A drone's cage is made of thin steel tubes, 3.0 across with walls of 0.2 to 0.5. Wherever two cross at right angles, their axes 4.0 apart, something must hold them together: 24 places on each drone, 3,600 pieces a year.

The inner tube is fitted first, on the bench. The outer one is then laid in from outside, so the part must be on the inner tube by then and still be open outward. Nothing may dent or pierce the tubes. If one is bent, the workshop may destroy the part to get it out.

Some of these crossings are also the drone's feet. There the ground pushes with 85 N, from the outer tube toward the inner. To keep the drone's height, the part may reach at most 4 beyond the outer tube's axis. Inward there is 10 beyond it. It meets water, grit and concrete.

With 3,600 a year, a small mould pays. Glass-filled nylon is stiff in thin sections and can be cut away for a repair.

The shape is a round post, 5.5 across and 12 long, with an open fork at each end, turned 90° to each other. Each tube goes in from its own end, in the order asked. Both forks open along the mould's pull, so it parts between them and needs no slides; the sides have 1° of draft.

The seats are 3.2 wide and leave 0.1 all round for adhesive. No screw or clamp bears on the thin tube. Between the seats 0.8 of nylon remains, which fixes the pitch of 4 and takes the 85 N in plain compression.

The inner fork reaches 3 past its tube, which guides it on in the jig. That adds no bond: the adhesive holds the tube round its outer half, over at most the post's width of 5.5. The outer one reaches only 2 past, 3.5 from the axis, because it stands on the ground; it is filled with toughened epoxy, so the foot isn't just two thin prongs. End edges are rounded by 0.4.

CAD program (OpenSCAD, mm):

```openscad
// Clip. A fork at each end: the long one is bonded on the inner rod, along y, in a jig; the short one takes the outer rod, and is filled with toughened epoxy.

$fn = 96;

ROD_PITCH = 4;  // where two rods cross
DRAFT = 1;
// outward and inward from the outer rod
CLIP_D = 5.5;
CLIP_EARS = 3.5;
CLIP_STEM = 8.5;
CLIP_EDGE = 0.4;
CLIP_SEAT = 3.2;  // leaves a bond line of 0.1

eps = 0.01;
edge_steps = 12;

// A point of the rounded edge at an end, a degrees up from the radial direction.
function edge_point(end, a) =
    let (
        way = sign(end),
        z = end - way * CLIP_EDGE,
        x = CLIP_D / 2 - abs(z + ROD_PITCH / 2) * tan(DRAFT) - CLIP_EDGE / cos(DRAFT)
    )
    [x + CLIP_EDGE * cos(a), z + way * CLIP_EDGE * sin(a)];

// Round body, drafted both ways from halfway between the rods.
module body() {
    step = (90 - DRAFT) / edge_steps;
    rotate_extrude()
        polygon([
            [0, -CLIP_STEM],
            for (i = [edge_steps:-1:0]) edge_point(-CLIP_STEM, DRAFT + i * step),
            [CLIP_D / 2, -ROD_PITCH / 2],
            for (i = [0:edge_steps]) edge_point(CLIP_EARS, DRAFT + i * step),
            [0, CLIP_EARS]
        ]);
}

// Seat for a rod, with a drafted mouth that opens at the end.
module slot(rod_z, end) {
    seat = CLIP_SEAT / 2;
    mouth = seat + abs(end - rod_z) * sin(DRAFT);
    past = end + sign(end) * eps;
    linear_extrude(height = 2 * CLIP_D, center = true) {
        translate([0, rod_z]) circle(d = CLIP_SEAT);
        polygon([
            [seat, rod_z], [mouth, end], [mouth, past],
            [-mouth, past], [-mouth, end], [-seat, rod_z]
        ]);
    }
}

difference() {
    body();
    rotate([90, 0, 90]) slot(0, CLIP_EARS);
    rotate([90, 0, 0]) slot(-ROD_PITCH, -CLIP_STEM);
}
```
